This upright forms the rear left corner of an ice resurfacer's aluminium cab and carries the door, about 27 kg with its centre 0.6 m away. Measured up from the centreline of the level 40 mm square sill that runs forward from its foot, the centreline of the 40 mm square roof rail meets it at 1,547 mm and rises forward at 3.6°; two hinge leaves lie on its rear face with M6 screws at 300, 350, 1,250 and 1,300 mm, 8 mm outward of its middle. A person may lean on the open door with 300 N at 1.2 m from the hinges, in the wet, and 40 are needed a year.

The sill and the rail are 40 mm square, so the pillar is too: 40 x 40 x 3 tube in 6063-T6, sawn to length. It is mitred at 45° below and 43° above, half of each corner's turn, so the sections meet edge to edge and the tube ends are closed by the welds.

Door and person pull with 160 + 360 = 520 N m. Over the 950 mm between the hinges that is about 550 N at each. With the ends held, the pillar bends with some 90 N m; on 4.7 cm³ that is 19 MPa, low enough for welded aluminium.

A 3 mm wall is too thin for a lasting M6 thread. Four 9 mm holes in the rear wall take blind rivet nuts instead. Set 8 mm off the middle, they still lie on the flat of the face, clear of the tube's rounded corner.

The part in FreeCAD (millimetres):

```python
"""Hinge pillar, drawn from the top: z = 0 is where the roof rail's centreline meets it, and z runs down to the sill's centreline at 1547. x points forward, y into the cab."""

import math
import FreeCAD as App
import Part
from FreeCAD import Vector

SIDES = (1, -1)  # above and below a hinge's middle


def tan(a):
    return math.tan(math.radians(a))


def grid(xs, ys, *more):
    return [(x, y, *more) for x in xs for y in ys]


def bored(part, holes):
    """Holes (mouth, way, d, depth) in a piece."""
    for mouth, way, d, depth in holes:
        part = part.cut(Part.makeCylinder(d / 2, depth, Vector(*mouth), Vector(*way)))
    return part


def rounded_bar(w, h, r, z, length):
    """Solid bar along z from height z, its long edges rounded."""
    bar = Part.makeBox(w, h, length, Vector(-w / 2, -h / 2, z))
    return bar.makeFillet(r, [e for e in bar.Edges if e.BoundBox.ZLength > length / 2])


def tube(w, h, wall, length, mitres=(0, 0)):
    """Hollow section along z. A mitre moves that end by its tangent times x."""
    outer = rounded_bar(w, h, 2 * wall, -w, length + 2 * w)
    inner = rounded_bar(w - 2 * wall, h - 2 * wall, wall, -w, length + 2 * w)
    start, end = (tan(mitre) for mitre in mitres)
    side = Part.makePolygon([
        Vector(-w, -h, -w * start),
        Vector(w, -h, w * start),
        Vector(w, -h, length + w * end),
        Vector(-w, -h, length - w * end),
        Vector(-w, -h, -w * start),
    ])
    return outer.cut(inner).common(Part.Face(side).extrude(Vector(0, 2 * h, 0)))


FORE = (1, 0, 0)
RIVET = {6: 9, 8: 11, 10: 13, 12: 16}
LEAF_HOLE = (30, 25)
TAIL_END = -1320


def members(line, closed=False):
    """Start, end and both mitres of each tube along a line."""
    ways = [math.degrees(math.atan2(b[1] - a[1], b[0] - a[0])) for a, b in zip(line, line[1:] + line[:1])]
    turn = lambda k: ((ways[k % len(line)] - ways[k - 1] + 180) % 360 - 180) / 2 if closed or 0 < k < len(line) - 1 else 0
    return [(line[k], line[(k + 1) % len(line)], (turn(k), -turn(k + 1))) for k in range(len(line) - (not closed))]


def make_member(member, w, h, wall):
    return tube(w, h, wall, math.dist(*member[:2]), member[2])


CAB_TUBE, CAB_YS = 40, (-40, 980)
CAB_LINE = [(-1300, 925), (-356, 925), (-101, 2026), (-398, 2476), (-850, 2500), (-1300, 2472)]  # middle of the side hoops
CAB_MEMBERS = members(CAB_LINE, True)
CAB_OUT = (CAB_YS[0] - CAB_TUBE / 2, CAB_YS[1] + CAB_TUBE / 2)
DOOR_T, DOOR_Y = 8, CAB_OUT[1] + 2
DOOR_HINGE = (TAIL_END - 8, DOOR_Y + DOOR_T + 8)
DOOR_HINGE_ZS = (1250, 2200)
HINGE_SCREW_ZS = [z + s * LEAF_HOLE[1] for z in DOOR_HINGE_ZS for s in SIDES]
FIXED_LEAF_SCREWS = grid((DOOR_HINGE[1] - LEAF_HOLE[0],), HINGE_SCREW_ZS)

top = CAB_LINE[5][1]

result = bored(make_member(CAB_MEMBERS[5], CAB_TUBE, CAB_TUBE, 3), [((-CAB_TUBE / 2, CAB_YS[1] - y, top - z), FORE, RIVET[6], 3) for y, z in FIXED_LEAF_SCREWS])
Part.show(result)
```
